The control box of a cart that works in a misted curing room needs a cover that a technician can take off without tools. 20 a year.

The box is 700 by 386 mm outside, with a flat rim 12 mm wide all round its mouth. Datum is the rim's top face, and the box's centre in plan. A foam gasket, 10 mm wide and 6 mm thick, will be glued inside the cover along its edge and should be squeezed by a good third.

Four toggle latches on the box's walls pull the cover down. Their stainless keepers are welded on the cover's outside: each has a base 18 mm wide that spans from 13 mm below the datum to 1 mm above it. They sit at the middle of the front and rear, and 113 mm behind the centre at both ends. Water drips on the cover all day.

Dripping water and welded stainless keepers point to stainless 304. At 1.2 mm it is light to lift off. The cover is laser cut as one flat blank and gets four folds; its top has no hole.

The folded lips stand 1 mm clear of the box on every side, so the cover drops on easily, and outside it measures 704.4 by 390.4 mm. The 12 mm rim is wider than the gasket, so the seal holds wherever the cover sits in that play.

Latched down, its top is 5 mm above the rim. That leaves 3.8 mm for the 6 mm gasket, a squeeze of 37 per cent.

The lips are 20 mm high in all and end 15 mm below the rim. A keeper's 14 mm base then lies wholly on flat metal below the bend, and drips fall well below the joint. The corners between the lips stay open, as they lie outside the gasket.

The model, in CadQuery:

```python
"""Lid. Drawn lying on its top, with the lips up."""

import cadquery as cq

UP = (0, 0, 1)
BOX_X = 350
BOX_Y = (26, 412)
BOX_T = 1.2
LID_LIP = 20
LID_GAP = 1


def flange(a, b, height, t, z=0):
    """A flange that stands up from the edge a to b of a sheet lying on z, which is to the edge's left; its outside is 2 t beyond the edge."""
    a, b = cq.Vector(*a, z), cq.Vector(*b, z)
    along = (b - a).normalized()
    return (
        cq.Workplane(cq.Plane(origin=b, xDir=along.cross(cq.Vector(*UP)), normal=-along))
        .moveTo(-t, 0)
        .lineTo(0, 0)
        .tangentArcPoint((2 * t, 2 * t), relative=False)
        .lineTo(2 * t, height)
        .lineTo(t, height)
        .lineTo(t, 2 * t)
        .tangentArcPoint((0, t), relative=False)
        .lineTo(-t, t)
        .close()
        .extrude(-(b - a).Length if False else (b - a).Length)
    )


x, y = BOX_X + LID_GAP - BOX_T, (BOX_Y[1] - BOX_Y[0]) / 2 + LID_GAP - BOX_T
result = cq.Workplane("XY").box(2 * x, 2 * y, BOX_T, centered=(True, True, False))
for a, b in (((-x + 0.3, -y), (x - 0.3, -y)), ((x, -y + 0.3), (x, y - 0.3)), ((x - 0.3, y), (-x + 0.3, y)), ((-x, y - 0.3), (-x, -y + 0.3))):
    result = result.union(flange(a, b, LID_LIP, BOX_T))
```
